We need the piece that joins a camera to a microscope's beam housing and holds the last lens.

z = 0 is the housing's top face, where an M30 × 1 thread opens, 9 mm deep. An intermediate image lies 175 mm before that face, measured along the beam. A lens of 25 mm diameter, 5 mm thick at its edge and 50 mm in focal length, must throw it on the camera's chips at about 0.39 times its size. The camera weighs 0.75 kg and has a C mount: a thread 25.4 mm across with 32 turns an inch, and its chips 17.5 mm beyond the seat. A cover sheet with a 44 mm hole lies round the tube, its top at z 6.

The camera stands upright. The lens is bonded in. 25 a year.

The lens equation sets the length. With the lens just above the threaded foot, its middle about 2.5 mm above the housing, the image lies some 178 mm before it. Then 1 / (1/50 − 1/178) = 69.5 mm to the chips, and 69.5 / 178 = 0.39. Taking off the C mount's 17.5 mm puts the camera's seat close to z 54, and that is the body's length.

Everything is round and must share one axis, so the tube is turned from 6061 in two chuckings. The foot is 7 mm long: 4.7 mm of M30 × 1 thread and a relief under the shoulder, so that the tube seats on its face and not on the thread. The lens goes in from below, up to a shoulder at z 5.5; above it the bore narrows to 20 mm.

The body is 42 across, which leaves 1 mm round it in the cover's hole and gives the camera a broad seat. The C thread on top stands 4 mm high.

CAD program (build123d, mm):

```python
"""Camera tube. Its lens throws the image on the camera's chips, 0.39 times as large. It ends in a C mount: 25.4 across, 32 threads an inch.

The housing's top face, z = 0 in the brief, lies here at z = 1251; the tube's axis is the z axis.
"""

import math
from build123d import *

Z = Vector(0, 0, 1)
IMAGE_Z = 1228
BEAM = 46
CAMERA_X = 383
BEAM_BORE = 25


def pm(half, middle=0):
    """The two places that lie half to each side of the middle."""
    return (middle - half, middle + half)


def seat(origin, z_dir, x_dir=None):
    return Plane(origin=origin, x_dir=x_dir, z_dir=z_dir).location


def outline(corners):
    """A face from corners (u, v) or (u, v, radius)."""
    spots, runs = [Vector(c[0], c[1]) for c in corners], []
    for k, corner in enumerate(corners):
        p, r = spots[k], corner[2] if len(corner) > 2 else 0
        a, b = (spots[k - 1] - p).normalized(), (spots[(k + 1) % len(spots)] - p).normalized()
        half = math.radians(a.get_angle(b)) / 2
        runs.append([p + a * (r / math.tan(half)), p + (a + b).normalized() * (r / math.sin(half) - r), p + b * (r / math.tan(half))] if r else [p])
    edges = []
    for run, following in zip(runs, runs[1:] + runs[:1]):
        if len(run) == 3:
            edges.append(Edge.make_three_point_arc(*run))
        if (run[-1] - following[0]).length > 1e-6:
            edges.append(Edge.make_line(run[-1], following[0]))
    return Face(Wire(edges))


def turned(profile, mode=Mode.ADD):
    """Revolves corners (radius, z) about Z."""
    revolve(Plane.XZ * outline(profile), Axis.Z, mode=mode)


BEAM_Z = pm(BEAM / 2, IMAGE_Z)
CAMERA_LENS = seat((CAMERA_X, 0, BEAM_Z[1] + 5.5), -Z)
CAMERA = Pos(CAMERA_X, 0, 1305) * Rot(0, 0, 8)

with BuildPart() as tube:
    low, high = BEAM_Z[1], CAMERA.position.Z
    foot = [(BEAM_BORE / 2, low - 7), (15, low - 7), (15, low - 2.3), (13.9, low - 2.3), (13.9, low)]
    mount = [(12, high), (12, high + 1.2), (12.7, high + 1.2), (12.7, high + 4), (10, high + 4)]
    turned([*foot, (21, low), (21, high), *mount, (10, CAMERA_LENS.position.Z), (BEAM_BORE / 2, CAMERA_LENS.position.Z)])

result = tube.part
```
